- Backs up the seat of a disc antenna on a quadcopter's thin plastic cover, from inside. Datum: the antenna's axis.
- The seat is formed sheet, 1.2 mm thick. Its underside is flat for 27 mm across, then curves down into the walls.
- The antenna above weighs 49 g and is 77 mm across. It has two M3 threads, 6 mm deep, at 8.5 mm either side of the axis. Screws 8 mm long come up from inside the cover.
- Its lead drops through an 8 mm hole on the axis.
- A hard landing makes 11 N. A hand that catches the antenna's edge with 20 N makes 0.8 N m, which the bare sheet would take at two screw heads.
- The antenna also holds a compass, so nothing magnetic.
- 150 a year.

The bare sheet would dent or tear round the two screw heads. A stiff washer shared by both spreads the load to the edge of the seat, where the walls hold it up.

I make it 26 mm across, just inside the 27 mm flat, so it lies fully against the sheet. A knock of 0.8 N m then turns about an edge 13 mm from the axis, with some 60 N there, spread along the rim instead of under a screw head.

Phenolic laminate is stiff, light and not magnetic, and it is routed from sheet without tooling. At 2 mm thick, together with the 1.2 mm seat, it leaves 4.8 mm of an 8 mm screw in the antenna's 6 mm threads: a good hold without bottoming.

The middle has an 8 mm bore for the lead, and the screws get 3.4 mm holes. Between bore and screw hole 2.8 mm of laminate remains.

The model, in OpenSCAD:

```openscad
// Disc doubler.

$fn = 96;

M3_CLEAR = 3.4;
LEAD_HOLE = 8;
DISC_SCREWS = [[-8.5, 0], [8.5, 0]];
DISC_DOUBLER = [26, LEAD_HOLE];
DOUBLER_T = 2;

// It lies under an antenna's pad, and spreads a knock to the pad's wall.
module doubler(outside, bore, screws) {
    linear_extrude(DOUBLER_T)
        difference() {
            circle(d = outside);
            circle(d = bore);
            for (p = screws)
                translate(p) circle(d = M3_CLEAR);
        }
}

doubler(DISC_DOUBLER[0], DISC_DOUBLER[1], DISC_SCREWS);
```
